A router's spindle tilts on a joint carried by this part, which hangs from the head's neck. Heights are above the tilt axis; neck and joint both meet one flat seat.

- Neck: four M10 screws at ±87 mm across, heights 244.9 and 300.9. Two 10 mm dowels at ±87, height 272.9; their spacing varies by ±0.06. The neck's lower edge is at 224; a 3 mm lid under it also meets the seat and reaches down to 221.
- Joint: 190 mm pilot on the axis, eight M8 screws on 238 starting 22.5° off the horizontal, flange 260 across.
- Cables, 38 mm across as a bundle, pass through the seat at height 256.
- Joint and cables reach about 270 mm behind the seat. A separate cover will close the rear and can hold part of that depth.
- 1 kN any way at the tool tip, 430 mm below the axis and 198 mm in front of the seat; the spindle tilts up to 110° either way. Stiffness matters most.
- 12 a year, in dust.

A deep tub is stiff in bending for its weight and encloses the joint as well. At 12 a year, sand casting needs only a pattern. Cast iron is stiffer than aluminium, damps chatter and holds the M8 threads in its 16 mm floor.

The tub is 145 mm deep with 10 mm walls and 1.5° draft. Just below the neck it bears 1 kN x (430 + 224) mm = 654 N m. Its section modulus there is about 111 cm³ even without the rim, so the bending stress stays within 6 MPa.

With the spindle level, a push square to the seat also twists the tub, by 1 kN x 430 mm = 430 N m. Open at the rear, its section has a torsion constant of only (281 x 16³ + 2 x 129 x 10³) / 3 = 470,000 mm⁴. The floor's shear stress of about 15 MPa is harmless. But over the 94 mm between flange and neck, at a shear modulus of 44 GPa, the open tub, if free to warp, would turn by about 0.002 rad, or 0.8 mm at the tool tip. Flange and neck hinder the warping, but they grip only the floor, and how much they help is not worked out. So the cover must close the section: a rigid casting, screwed down metal to metal, and in place whenever the router cuts.

The floor's outer face is the seat. It is milled, as are the 190 mm bore and the rim. Spot faces leave 14 mm under the M10 heads. A 64 mm window passes the cables.

One dowel gets a round hole. The other gets a slot with 1 mm of room each way along the line between them, so the varying spacing never jams. A 20 mm outward rim takes eight M5 screws for the cover.

CAD program (CadQuery, mm):

```python
"""Arm. Y points up from the tilt axis; the open rim lies at z = 0 and the seat at z = 145."""

import cadquery as cq

GROUND = 0.4  # ground off the head's spacer, above the neck
HEAD_SPACER = 6 - GROUND
CLEAR = {3: 3.4, 4: 4.5, 5: 5.5, 6: 6.6, 8: 9, 10: 11, 12: 13.5, 16: 17.5, 20: 22}
DRAFT = 1.5
A_DROP = 395
WAVE_OUT = 42
NECK_DOWEL = (10, 30)
DOWEL_FLOAT, DOWEL_PLAY = 1, 0.04  # a dowel's room in its slot: each way along it, and across it
JOINT_FLANGE_T = 26
JOINT_PCD = 238
JOINT_PILOT = 190
NECK_H = 97
NECK_SCREWS = (174, 56)
ARM_R, ARM_TOP, ARM_CORNER, ARM_DEPTH, ARM_WALL, ARM_FLOOR = 144, 344, 44, 145, 10, 16
ARM_RIM, ARM_RIM_T, ARM_WINDOW, ARM_DUCT, SPOT_FACE = 20, 12, 64, 256, 2


def holes(at, d, depth):
    return cq.Workplane("XY").pushPoints(at).circle(d / 2).extrude(depth)


CENTRE = [(0, 0)]
NECK_TOP = A_DROP - HEAD_SPACER - JOINT_FLANGE_T - WAVE_OUT  # over the tilt axis
NECK_MIDDLE = NECK_TOP - NECK_H / 2
NECK_BOLTS = [
    (x * NECK_SCREWS[0] / 2, NECK_MIDDLE + y * NECK_SCREWS[1] / 2) for x in (-1, 1) for y in (-1, 1)
]
ARM_DOWELS = [(x * NECK_SCREWS[0] / 2, NECK_MIDDLE) for x in (-1, 1)]


def dowel_slot(at, d, angle, depth):
    """Clocks a piece on its dowel; the slot points at the pilot or round dowel hole that centres the piece."""
    width = d + DOWEL_PLAY
    return cq.Workplane("XY").center(*at).slot2D(2 * DOWEL_FLOAT + width, width, angle).extrude(depth)


RIM_SCREW_OUT = ARM_RIM / 2 + 1
RIM_SCREWS = [(0, -ARM_R - RIM_SCREW_OUT), (0, ARM_TOP + RIM_SCREW_OUT)] + [
    (x * (ARM_R + RIM_SCREW_OUT), y) for x in (-1, 1) for y in (0, 140, 280)
]


def arm_outline(grow):
    r, top, corner = ARM_R + grow, ARM_TOP + grow, ARM_CORNER + grow
    return (
        cq.Workplane("XY")
        .moveTo(r, 0)
        .lineTo(r, top - corner)
        .tangentArcPoint((r - corner, top), relative=False)
        .lineTo(corner - r, top)
        .tangentArcPoint((-r, top - corner), relative=False)
        .lineTo(-r, 0)
        .threePointArc((0, -r), (r, 0))
        .close()
    )


def arm_hollow(depth, wall, floor):
    return arm_outline(-wall).extrude(depth - floor, taper=DRAFT).faces(">Z").edges().fillet(5)


def arm_casting(depth, wall, floor):
    """The arm's casting: a drafted tub with a rim, open at z = 0."""
    tub_foot = cq.selectors.BoxSelector(
        (-ARM_R - 5, -ARM_R - 5, ARM_RIM_T - 1),
        (ARM_R + 5, ARM_TOP + 5, ARM_RIM_T + 1),
        boundingbox=True,
    )
    return (
        arm_outline(0)
        .extrude(depth, taper=DRAFT)
        .union(arm_outline(ARM_RIM).extrude(ARM_RIM_T, taper=DRAFT))
        .edges(tub_foot)
        .fillet(3)
        .cut(arm_hollow(depth, wall, floor))
    )


joint_screws = cq.Workplane("XY").polarArray(JOINT_PCD / 2, 22.5, 360, 8).circle(8 / 2).extrude(ARM_DEPTH)

result = (
    arm_casting(ARM_DEPTH, ARM_WALL, ARM_FLOOR)
    .cut(holes(CENTRE, JOINT_PILOT, ARM_DEPTH))
    .cut(holes([(0, ARM_DUCT)], ARM_WINDOW, ARM_DEPTH))
    .cut(joint_screws)
    .cut(holes(NECK_BOLTS, CLEAR[10], ARM_DEPTH))
    .cut(holes(ARM_DOWELS[:1], NECK_DOWEL[0], ARM_DEPTH))
    .cut(dowel_slot(ARM_DOWELS[1], NECK_DOWEL[0], 0, ARM_DEPTH))
    .cut(holes(NECK_BOLTS, 20, ARM_DEPTH - ARM_FLOOR + SPOT_FACE))
    .cut(holes(RIM_SCREWS, 5, ARM_RIM_T))
)
```
